A camera turret hangs under a 3 mm tray, and its slip ring has to sit exactly on the pan axis. This part joins the three. Heights are from the tray's underside, where the turret's housing ends.

The housing has a 40 mm bore, open at the top; an encoder fills it up to 2 mm below the datum. The tray has a 26.1 mm hole on the axis. The slip ring's body is 12.4 mm in diameter and comes in from above; its 22 mm flange rests at 3 mm. Two 2 mm leads pass down 17 mm either side of the axis, through 5 mm holes in the tray, and must not wear through.

Three screws elsewhere carry the turret's weight, so here there is only location and the slip ring's slight drag. One in each of 120 machines a year.

Three diameters on one axis make this a turned part. I take phenolic laminate rod: it can be turned to close sizes, and is kind to the leads that rub on it.

The lower disc is 39.96 mm across, for a bonded fit in the housing, and 1.7 mm thick, which leaves 0.3 mm over the encoder. The upper spigot is 26 mm and 3 mm high, so it centres the turret in the tray and ends level with its top, under the slip ring's flange. The bore is 12.45 mm, and guides the slip ring over 4.4 mm, up to the 0.3 mm chamfer at its mouth. Epoxy between flange and spigot keeps the slip ring from turning with its drag.

Two 4 mm holes at 17 mm radius let the leads pass with room to spare. They lie in the thin disc, 2 mm outside the spigot and about 1 mm from the rim. That rim is supported by the housing all round once bonded. Square edges could chafe the leads, so each hole has a 0.3 mm chamfer at both ends. It opens them to 4.6 mm, still within the tray's 5 mm holes, and leaves 0.7 mm to the rim.

The part in FreeCAD (millimetres):

```python
"""Pan cap. z points up, and the tray's underside is at z = 36."""

import math
import FreeCAD as App
import Part
from FreeCAD import Vector

Z = Vector(0, 0, 1)
SIDES = (-1, 1)  # right, left
LEAD = 0.4  # lead-in chamfer
BOND = 0.04
SHEET = 3
PAN_PILOT, SLIP_RING = 26, (12.4, 5)  # the pan drive's spigot in the nose tray; the slip ring's case and rotor
AXIS_L = 36
AXIS_STATOR = (40, 20, 8)
LEAD_R = 17


def chamfered(points):
    """A turned profile (r, z): a third number breaks that corner."""
    out = []
    for before, p, after in zip(points[-1:] + points, points, points[1:] + points[:1]):
        for q in (before, after) if len(p) == 3 else (None,):
            share = p[2] / math.dist(p[:2], q[:2]) if q else 0
            out.append(tuple(a + (b - a) * share for a, b in zip(p[:2], q or p)))
    return out


def turned(profile):
    points = [Vector(r, 0, z) for r, z in profile]
    face = Part.Face(Part.makePolygon(points + points[:1]))
    return face.revolve(Vector(0, 0, 0), Z, 360)


PAN_CAP_Z = AXIS_L - 1.7  # the cap centres the slip ring on the pan bearings, and the turret in the nose tray
PAN_CAP = chamfered([(SLIP_RING[0] / 2 + 0.025, PAN_CAP_Z), ((AXIS_STATOR[0] - BOND) / 2, PAN_CAP_Z), ((AXIS_STATOR[0] - BOND) / 2, AXIS_L), (PAN_PILOT / 2, AXIS_L),
                     (PAN_PILOT / 2, AXIS_L + SHEET, LEAD), (SLIP_RING[0] / 2 + 0.025, AXIS_L + SHEET, 0.3)])


def make_pan_cap():  # of laminate, which is kind to the leads
    cap = turned(PAN_CAP)
    for side in SIDES:
        cap = cap.cut(Part.makeCylinder(4 / 2, SHEET, Vector(side * LEAD_R, 0, PAN_CAP_Z), Z))
    edges = [e for e in cap.Edges if isinstance(e.Curve, Part.Circle) and abs(e.Curve.Radius - 2) < 0.01]
    return cap.makeChamfer(0.3, edges)  # both ends of the leads' holes


result = make_pan_cap()
Part.show(result)
```
